If the rotor of a laboratory centrifuge bursts at 4,500 rpm, this part must keep the pieces inside, as IEC 61010-2-020 demands. It stands on a 5 mm mild-steel deck, centred on the rotor axis; the rotor and its buckets store 33 kJ, and the buckets sweep out to a radius of 218 mm between 109 and 223 mm above the deck. Foam insulation fills the inside out to a radius of 255 mm, a cross shaft passes 266 mm ahead of the axis, the side panels stand 275 mm from it, and another deck lies 271 mm above the first; 300 are needed a year.

The ring has to absorb energy in little room, so I want steel that is strong and still stretches before it tears. S700MC yields at 700 MPa and stretches 12 %, and it welds straight to the deck. A laser-cut strip is rolled and closed with one welded seam, which needs no tool of its own. The seam must go through the full thickness and be as strong as the plate, or the ring tears there first.

The bore is 512 mm, which leaves 1 mm round the foam. With a 6 mm wall the outside radius is 262 mm, 4 mm short of the cross shaft. The 114 mm band that the buckets face holds π x 518 x 6 x 114 = 1.11 million mm³. In mild steel S235, at 235 MPa and 15 % stretch, it would take up 39 kJ, against 33 stored. But 33 kJ would take 12.6 % stretch, which adds 33 mm to the ring's radius, and there are only 4 mm to the cross shaft, which locks the lid, and 13 mm to the side panels. In the free 4 mm an S235 band would take up just 4 kJ, and a burst would drive the ring into the lid's lock and the panels.

At 700 MPa the band needs 4.2 % stretch for 33 kJ and grows by 11 mm, to a radius of 273 mm, which stays inside the panels. The shaft is still in its way: in the free 4 mm the S700MC band takes up only 12 kJ. So I ask the lock's designer to move the whole lock 8 mm forward, with its shaft passing 274 mm ahead of the axis. Its gear motor, which also stands only 4 mm from the ring, moves with it, and so do its brackets, the holes for its release key and the lid's strikers; the strikers' slots in the deck above then open at its front edge. Unless the lock moves, a burst still drives the ring into it. This assumes that the band stretches evenly, so a burst test has to confirm it.

The ring is 251 mm high. It starts at the deck and ends 28 mm above the buckets' sweep, so pieces that fly slightly upward still meet steel. There are no holes to start a tear.

The model, in FreeCAD:

```python
"""Guard ring. Rolled S700MC plate with a full-penetration seam; it holds a burst rotor in."""

import FreeCAD as App
import Part
from FreeCAD import Vector

SKIN = 1.5
UNDERSIDE = 30
TOP = 590
BASE_T = 6
DECK_T = 5
ROOF_T = 3
BASE_TOP = UNDERSIDE + SKIN + BASE_T
ROOF_LOW = TOP - SKIN - ROOF_T
POST_H = (ROOF_LOW - BASE_TOP - DECK_T) / 2
DECK_LOW = BASE_TOP + POST_H
DECK_TOP = DECK_LOW + DECK_T
GUARD_R, GUARD_T, GUARD_TOP = 256, 6, 565

height = GUARD_TOP - DECK_TOP
ring = Part.makeCylinder(GUARD_R + GUARD_T, height)
ring = ring.cut(Part.makeCylinder(GUARD_R, height))

result = ring
Part.show(result)
```
